A guitar amplifier's wooden cabinet needs two upright ends, 300 a year. Each joins a top and a bottom board of 18 mm pine, 250 mm deep, whose outer faces are 595 mm apart. The depth is divided into 19 equal steps, and the neighbours' 18 mm long fingers fill the second, fourth and so on. Measured from the front edge and from mid-height, the inner face takes 4 mm wood screws for two battens (45 and 232 mm back, at 0 and ±215 mm) and a chassis rail (141 and 191 mm back, 126 mm up). It also takes a 4.2 mm cable clip screw 185 mm back at mid-height. A jerk on the handle pulls up to 400 N through each end. Cloth will be stretched over the outside.

The pull is small for the joint. The fingers meet on 18 flanks of up to 18 × 18 mm, so 400 N shears the glue at roughly 0.1 MPa. Light edge-glued pine, 18 mm thick like its neighbours, is enough.

The board is routed. Nine slots at each end leave ten fingers, 13.2 mm wide. A round cutter can't make a square root, so a 6 mm relief in each corner lets the neighbour's finger seat fully. Outer edges and corners are rounded to 12 mm so that the cloth bends without a crease.

Screw pilots are 2.8 mm wide and 14 mm deep, which leaves 4 mm of wood under the outer face. The rail's two pilots are repeated 126 mm below mid-height. That makes eleven pilots instead of nine, but the same board then serves as left or right end.

The part in FreeCAD (millimetres):

```python
"""Side."""

import FreeCAD as App
import Part
from FreeCAD import Vector

HEIGHT = 595
DEPTH = 250
WALL = 18
EDGE_R = 12
FINGERS, RELIEF_D = 19, 6  # finger joints with relieved roots
CLOTH = 1
FOOT_H = 18
FLOOR = FOOT_H + CLOTH + WALL
INSIDE_H = HEIGHT - 2 * WALL
MID, CEILING = FLOOR + INSIDE_H / 2, FLOOR + INSIDE_H
PLY = 12
BORDER_H = 6
BAFFLE_Y = 2 * PLY + BORDER_H + 3 * CLOTH
CLEAT = 20
REAR_PLY = 6
CLEAT_YS = (BAFFLE_Y + 2 * CLOTH + CLEAT / 2, DEPTH - REAR_PLY - 2 * CLOTH - CLEAT / 2)
CLEAT_SCREW_ZS = (-215, 0, 215)
CLIP_Y = 185
PILOT = 2.8
CHASSIS_H = 140
RUNNER_L, RUNNER_H, RUNNER_STEP, RUNNER_GAP, RUNNER_SCREWS = 110, 30, 9, 2, (-25, 25)
RUNNER_Y = CLEAT_YS[1] - (CLEAT + RUNNER_L) / 2 - 1
RUNNER_Z = CEILING - CLOTH - CHASSIS_H - RUNNER_GAP + RUNNER_STEP - RUNNER_H / 2


def finger_slots(length, first):
    """Centres of the slots at both ends of a shell board, and of the reliefs at their roots."""
    finger, nudge = DEPTH / FINGERS, RELIEF_D / 3
    slots = [(s * (length - WALL) / 2, (k + 0.5) * finger) for s in (-1, 1) for k in range(first, FINGERS, 2)]
    roots = [(s * (length / 2 - WALL + nudge), k * finger + nudge * (-1) ** (k + first)) for s in (-1, 1) for k in range(1, FINGERS)]
    return slots, roots


def board_blank(length):
    """A shell board with its outer face up and rounded over."""
    board = Part.makeBox(length, DEPTH, WALL, Vector(-length / 2, 0, 0))
    return board.makeFillet(EDGE_R, [e for e in board.Edges if e.BoundBox.ZMax > WALL / 2])


def jointed_board(length, first):
    slots, roots = finger_slots(length, first)
    finger = DEPTH / FINGERS
    fingers = [Part.makeBox(WALL, finger, WALL, Vector(x - WALL / 2, y - finger / 2, 0)) for x, y in slots]
    reliefs = [Part.makeCylinder(RELIEF_D / 2, WALL, Vector(x, y, 0)) for x, y in roots]
    return board_blank(length).cut(fingers).cut(reliefs)


SIDE_PILOTS = [*[(z, y) for z in CLEAT_SCREW_ZS for y in CLEAT_YS], (0, CLIP_Y),
               *[(s * (RUNNER_Z - RUNNER_STEP / 2 - MID), RUNNER_Y + y) for s in (-1, 1) for y in RUNNER_SCREWS]]

pilots = [Part.makeCylinder(PILOT / 2, WALL - 4, Vector(x, y, 0)) for x, y in SIDE_PILOTS]
side = jointed_board(HEIGHT, 1).cut(pilots).removeSplitter()

result = side
Part.show(result)
```
